- Sits between a valve's spring and its body, turns with the plug, and lets the user feel the shut position, 45° from either stop. The valve is shut for 17° each side of it.
- Datum: the floor of the body's recess, 15 mm across and 4 mm deep. Four dimples lie in the floor at 6.7 mm radius, 90° apart, each a 3 mm drill point. With the valve shut, two of them are in line with the flats of the plug's tail and two square to them, as seen from its axis.
- The plug's tail passes through: 8 mm round with two flats 5.2 mm apart. The washer must be driven by them yet slide along them.
- Spring: 10.4 mm outside, 8.4 mm inside, up to 25 N, its end 1.6 mm above the floor.
- A sleeve 11.9 mm across ends 0.9 mm below the floor, turns with the tail and rises as it wears. It must not lift the washer early.
- Runs dry on steel; steam at 121 °C.
- 3,000 a year.

The danger is jamming. To leave a dimple the washer must slide up the flats while they drive it, so friction there adds to the spring's load.

I therefore give it four pips with flanks of only 8°. With pips at 6.7 mm and flats bearing at 2.9 mm, it locks when µ × tan(8° + atan µ) × 6.7 / 2.9 reaches 1, at µ = 0.57. Dry PEEK on steel has 0.25 to 0.35. A 45° flank would lock at 0.26.

Each pip has a 1 mm flat top, so it drops 0.14 mm into its dimple. It starts to drop about 9° from centre, inside the shut range.

The pips are 0.4 mm high under a 1.2 mm disc and are cut away inside 12.1 mm, so the sleeve can rise 1.1 mm before it touches, even in the click. The disc is 14.6 mm across, and its keyed hole has 0.1 mm of play all round.

PEEK stands the steam and runs without grease. Moulding forms pips and key in one straight pull.

The model, in CadQuery:

```python
"""Keyed washer. The pips stand on z = 0."""

import math
import cadquery as cq

TAIL_D = 8
TAIL_AF = 5.2
WASHER_D, WASHER_T, WASHER_PLAY = 14.6, 1.2, 0.1
PIPS, PIP_R, PIP_TOP, PIP_H, PIP_CLEAR = 4, 6.7, 1, 0.4, 12.1  # the pips stand outside PIP_CLEAR, off the sleeve
PIP_SLOPE = math.tan(math.radians(8))  # the flank that rides on a dimple's rim, too flat to lock the washer on its key

pip = cq.Solid.makeCone(PIP_TOP / 2, PIP_TOP / 2 + PIP_H / PIP_SLOPE, PIP_H)
pip_ring = cq.Workplane("XY").circle(WASHER_D / 2).circle(PIP_CLEAR / 2).extrude(PIP_H)
pips = (
    cq.Workplane("XY")
    .polarArray(PIP_R, 0, 360, PIPS)
    .eachpoint(lambda loc: pip.moved(loc))
    .combine()
    .intersect(pip_ring)
)

keyhole = (
    cq.Workplane("XY")
    .circle(TAIL_D / 2 + WASHER_PLAY)
    .extrude(PIP_H + WASHER_T)
    .intersect(
        cq.Workplane("XY")
        .rect(TAIL_AF + 2 * WASHER_PLAY, WASHER_D)
        .extrude(PIP_H + WASHER_T)
    )
)

washer = (
    cq.Workplane("XY")
    .workplane(offset=PIP_H)
    .circle(WASHER_D / 2)
    .extrude(WASHER_T)
    .union(pips)
    .cut(keyhole)
)

result = washer
```
